A skin is needed for the right rear edge of a field robot's roof, which slopes down outward by 2.5°, twelve a year, to keep rain and hands off the steering gear below. Lengths run rearward from mid-robot and widths outward from a line 2 mm outside the solar modules: a 25 mm wide rail lies under the skin's inner margin, with M5 screws at 230, 950 and 1610 mm and M6 clamp screws at 145 and 1525 mm, all 12.5 mm out, and neighbouring skins meet this one at 109 and 1756 mm, the rear one with a 45 mm deep edge. A steering guard between 1053 and 1341 mm stands 38 mm out and rises on bumps to 175 mm below the roof and sinks in dips to 274 mm below it; nothing may stand out more than 180 mm.

The guard rules the plan. A straight wall 32 mm out, deep enough to cover the guard, would be struck when the wheel rises, so the fold line runs straight to 590 mm, flares to 103 mm out at 945 mm, passes the guard, and comes back in to 16 mm at the rear.

It is 2 mm 5052 sheet, laser-cut, folded and powder-coated. The walls are folded by 87.5° so that they hang plumb from the sloping top. Beside the guard the wall is 280 mm deep and, with its bend, ends 284 mm below the roof. A wall 228 mm deep would cover the guard's top at its highest, but in a dip the top sinks to 274 mm and would leave a gap 42 mm high, open to rain and hands. The deeper wall laps the guard by 10 mm at its lowest. Ahead of that it steps up to 120 mm, and at the rear it tapers to 45 mm to match the next skin.

The two front walls are not folded from the top. They continue from the deep wall, round two bends of about 11°, so the upright corners there are closed. The price is one weld along their upper edge.

Three 5.5 mm and two 6.6 mm holes match the rail.

The model, in FreeCAD:

```python
"""Rear fairing right. The wall ahead of the wheel arch is folded from the arch's wall; its upper edge is welded to the top and drawn open.

The top is drawn level, with its upper face on z = 0. x runs rearward from mid-robot, and y outward from the roof's ridge, so the brief's widths start at EAVE_Y.
"""

import math
import FreeCAD as App
import Part
from FreeCAD import Vector


def sin(angle):
    return math.sin(math.radians(angle))


def both(*values):
    return sorted(side * value for value in values for side in (-1, 1))


CLEAR = {3: 3.4, 4: 4.5, 5: 5.5, 6: 6.6, 8: 9, 10: 11, 12: 13.5}
ROOF_PITCH = 2.5
MODULE_W = 990
MODULE_Y = 100
EAVE_Y = MODULE_Y + MODULE_W + 2
SKIN = 2  # thickness of the sheet
EAVE_CLAMP_X = both(145, 1525)
EAVE_SCREW_X = both(230, 950, 1610)
EDGE_W = 25
REAR_FOLD = [(109, 1124), (590, 1124), (945, 1195), (1312, 1197), (1756, 1108)]
REAR_DEPTH, REAR_ARCH_DEPTH, REAR_TIP_DEPTH = 120, 280, 45
REAR_STEP, REAR_RISE = (100, 200), 150  # where the wall steps down to the arch, and how far the arch runs past the corner
XY = App.Placement()


def z_dir(face):
    return face.Rotation.multVec(Vector(0, 0, 1))


def prism(face, outline, depth):
    points = [face.multVec(Vector(x, y, 0)) for x, y in outline]
    return Part.Face(Part.makePolygon(points + points[:1])).extrude(z_dir(face) * depth)


def drill(shape, spots, d, depth):
    for x, y in spots:
        shape = shape.cut(Part.makeCylinder(d / 2, depth, Vector(x, y, 0), Vector(0, 0, -1)))
    return shape


def folded(face, a, b, angle, t, r=None):
    """The bend's axis and the flange's outer face, for a fold on the edge a-b; the sheet lies under face, to the right of a-b."""
    r = r or t
    start = face.multVec(Vector(a[0], a[1], 0))
    along = (face.multVec(Vector(b[0], b[1], 0)) - start).normalize()
    center = start + z_dir(face) * (-r - t if angle > 0 else r)
    direction = along * (-1 if angle > 0 else 1)
    turn = App.Rotation(direction, abs(angle))
    normal = turn.multVec(z_dir(face))
    outer = App.Placement(center + turn.multVec(start - center),
                          App.Rotation(along, normal.cross(along), normal, "ZXY"))
    return center, direction, outer


def fold(face, a, b, angle, flange, t, r=None):
    """An edge flange: a depth, or the corners (along, out) of its free edge. A positive angle folds away from the outside."""
    center, direction, outer = folded(face, a, b, angle, t, r)
    length = math.dist(a, b)
    ends = [face.multVec(Vector(point[0], point[1], z)) for point, z in ((a, 0), (b, 0), (b, -t), (a, -t))]
    bend = Part.Face(Part.makePolygon(ends + ends[:1])).revolve(center, direction, abs(angle))
    free = flange if isinstance(flange, list) else [(0, flange), (length, flange)]
    return outer, [bend, prism(outer, [(0, 0), *free, (length, 0)], -t)]


def inset(a, b, gap=0.5):
    """The edge a-b, a little short at both ends so that neighbouring flanges clear each other."""
    share = gap / math.dist(a, b)
    return [tuple(p + (q - p) * s for p, q in zip(a, b)) for s in (share, 1 - share)]


PLUMB = 90 - ROOF_PITCH  # the fold that lets a fairing hang upright


def fairing_top(line):
    """The flat top between the eave and the fold line, with its screw holes."""
    top = prism(XY, [(line[0][0], EAVE_Y), *line, (line[-1][0], EAVE_Y)], -SKIN)
    for xs, d in ((EAVE_SCREW_X, CLEAR[5]), (EAVE_CLAMP_X, CLEAR[6])):
        top = drill(top, [(x, EAVE_Y + EDGE_W / 2) for x in xs if line[0][0] < x < line[-1][0]], d, SKIN)
    return top, [inset(a, b) for a, b in zip(line, line[1:])]


waist, flare = (math.dist(a, b) for a, b in zip(REAR_FOLD, REAR_FOLD[1:3]))
turns = [math.degrees(math.atan2(b[1] - a[1], b[0] - a[0])) for a, b in zip(REAR_FOLD, REAR_FOLD[1:])]
rise = SKIN - 0.8 + (REAR_FOLD[2][1] - REAR_FOLD[1][1]) * sin(ROOF_PITCH)

fairing, (*_, arch, corner) = fairing_top(REAR_FOLD)
lip = prism(XY, [*REAR_FOLD[:3], (REAR_FOLD[2][0] - 12, REAR_FOLD[2][1] - 0.4), *[(x, y + 1.6) for x, y in REAR_FOLD[1::-1]]], -SKIN)
wall, arch_wall = fold(XY, *arch, PLUMB, REAR_ARCH_DEPTH, SKIN)
_, corner_wall = fold(XY, *corner, PLUMB, [(-1, REAR_ARCH_DEPTH), (REAR_RISE, REAR_ARCH_DEPTH), (math.dist(*corner), REAR_TIP_DEPTH)], SKIN)
wall, flare_wall = fold(wall, (0, 1), (0, REAR_ARCH_DEPTH), turns[1] - turns[2], [
    (-1, 4), (-1 - rise, flare), (REAR_DEPTH, flare), (REAR_DEPTH, flare - REAR_STEP[0]), (REAR_ARCH_DEPTH - 20, flare - REAR_STEP[1])], SKIN)
_, waist_wall = fold(wall, (-1 - rise, flare), (REAR_DEPTH, flare), turns[0] - turns[1], waist - 1, SKIN)

for piece in [lip, *arch_wall, *corner_wall, *flare_wall, *waist_wall]:
    fairing = fairing.fuse(piece).removeSplitter()

result = fairing
Part.show(result)
```
